- Two of these sit opposite each other on the drum of a wafer flipper, so 120 a year. Each carries a thin flag and is itself the target of a reflective sensor.
- Datum: drum axis and drum front face; depth runs rearward, in millimetres.
- Drum: 150 across, with a radial M3 screw, button head 1.65 high, at depth 22.5.
- Sensor: face at depth 13, eye at radius 86.5; it wants a bright surface 6 away.
- Fixed bracket above the drum from depth 20 rearward: underside at radius 83.
- Flag: strip 8 wide, 0.8 thick, front face at depth 3.8, held by an M2 x 3 screw at radius 80.8. It slides radially for setting. Its tip bends rearward at radius 95.2.
- No load beyond its own weight at 120 degrees a second; clean room.

The sensor fixes the upright tab: its back must lie at depth 7 and cover radius 86.5. I make the tab 3 thick and 15.5 wide, out to radius 94, which stays 1.2 inside the flag's bent tip.

A foot runs back 24 along the drum to reach the M3 screw. It is 3 thick, so the screw's head ends at radius 79.7 and passes 3.3 under the bracket. Its underside is curved to the drum's 75 mm radius, so one screw holds it without rocking.

The flag lies in a channel 8.2 wide and 0.6 deep. That keeps it straight while it slides, and the strip stands 0.2 proud, so the screw head clamps the flag and not the holder. The 2.4 of metal behind gives the M2 thread six turns.

The part is milled from C360 brass, which cuts such small threads cleanly, and nickel-plated to give the sensor its bright surface.

The part in CadQuery (millimetres):

```python
"""Flag holder. Sits on the drum's rim; origin on the drum's axis, level with the tab's front face, which lies at depth 4.
x points outward along the tab, and z forward, against the brief's depth: depth = 4 - z."""

import cadquery as cq

WAFER_R, WAFER_Y = 100, 29  # SEMI M1 wafer, 200 x 0.725, and its centre
DRUM_Y = WAFER_Y + WAFER_R + 5      # the drum's face clears the wafer's rim
CLEAR = {2: 2.4, 2.5: 2.9, 3: 3.4, 4: 4.5, 5: 5.5}
DRUM_D = 150
HOLDER_Y, HOLDER_W, HOLDER_T, HOLDER_TO, HOLDER_FOOT, HOLDER_L, HOLDER_CHANNEL = DRUM_Y + 4, 15.5, 3, 94, 3, 24, 0.6
FLAG_W = 8
FLAG_SCREW = 80.8
ROTOR_Y, ROTOR_T = DRUM_Y + 18, 9
ROTOR_MID_Y = ROTOR_Y + ROTOR_T / 2

r = DRUM_D / 2
tab = (
    cq.Workplane("XY")
    .rect(HOLDER_TO, HOLDER_W, centered=(False, True))
    .extrude(-HOLDER_L)
    .edges("|Z and >X")
    .chamfer(2)
    .cut(cq.Workplane("XY").circle(r).extrude(-HOLDER_L))
)
below_tab = (
    cq.Workplane("XY", origin=(r + HOLDER_FOOT, 0, -HOLDER_T))
    .rect(HOLDER_TO, 2 * HOLDER_W, centered=(False, True))
    .extrude(-HOLDER_L)
)
channel = cq.Workplane("XY").rect(3 * r, FLAG_W + 0.2).extrude(-HOLDER_CHANNEL)
flag_screw = (
    cq.Workplane("XY", origin=(FLAG_SCREW, 0, -HOLDER_CHANNEL))
    .circle(2 / 2)
    .extrude(-(HOLDER_T - HOLDER_CHANNEL))
)
rim_screw = (
    cq.Workplane("YZ", origin=(r + HOLDER_FOOT, 0, HOLDER_Y - ROTOR_MID_Y))
    .circle(CLEAR[3] / 2)
    .extrude(-(HOLDER_FOOT + 0.5))
)

holder = tab.cut(below_tab).cut(channel).cut(flag_screw).cut(rim_screw)

result = holder
```
